A side panel of a floor sweeper is pulled off by hand whenever the brush behind it is changed, and this part is one of three that hold it. It is fixed inside the ABS panel and snaps into a rubber grommet in the frame's 6 mm side plate; the grommet has a 10 mm bore, 9.5 mm long, and a flange 20 mm across that stands 2 mm proud of the plate. The panel's inner face lies 87.3 mm from the plate's outer face and leans 3.3° to it, the part carries some 4 N of the panel's weight and a hand's pull of about 50 N, and 100 are needed a year.

The part bridges 87 mm and must let go at a pull, so I make it a hollow cone with a barbed nose. The neck is 9.9 mm across and as long as the grommet. The barb is 11.4 mm across, so it squeezes the rubber by 0.7 mm a side, and it is ramped both ways to go in and come out. An 18 mm shoulder rests on the grommet's flange and sets the panel's distance.

The foot flares to 32 mm for a wide bond and is cut to the panel's 3.3° lean, with 0.15 mm left for adhesive. The hollow opens there, so loose powder falls out.

At this volume PA12 is printed without a tool. The part lies down in the machine, so the layers run along the neck and the pull does not peel them apart.

The model, in FreeCAD:

```python
"""Panel stud front."""

import math

import FreeCAD as App
import Part
from FreeCAD import Vector

WALL = 3.5
HALF_WIDTH, BOW_Y, BOW_R = 374, 740, 6200  # the flanks bow in plan about an upright axis
FRAME_IN = 266
PLATE_T = 6
FRAME_OUT = FRAME_IN + PLATE_T
PANEL_STUDS = [(385, 350), (924, 335), (552, 165)]


def stud_place(x, y):
    """The place where the stud meets the cover's inside, seen from its base on the frame; the inside leans toward local y."""
    radius = BOW_R - 1 - WALL
    lean = math.asin((BOW_Y - y) / radius)
    height = HALF_WIDTH - BOW_R + radius * math.cos(lean) - x
    return App.Placement(Vector(0, 0, height), App.Rotation(Vector(1, 0, 0), -math.degrees(lean)))


def stud(foot, nose):
    """A hollow cone that is bonded inside a cover."""
    reach = foot.Base.z + 5
    points = [(0, nose[0][1]), *nose, (11, reach - 16), (16, reach - 11), (16, reach), (8, reach), (6, 10), (0, 10)]
    profile = Part.Face(Part.makePolygon([Vector(x, 0, z) for x, z in points + points[:1]]))
    part = profile.revolve(Vector(0, 0, 0), Vector(0, 0, 1), 360)
    cover = Part.makeBox(60, 60, 30.15, Vector(-30, -30, -0.15))
    return part.cut(cover.transformed(foot.toMatrix()))


k = 0
sheet = PLATE_T

lip = -sheet - 1.5

result = stud(stud_place(FRAME_OUT, PANEL_STUDS[k][0]), [(3.5, lip - 4.5), (5.7, lip - 1.2), (4.95, lip), (4.95, 2), (9, 2)])
Part.show(result)
```
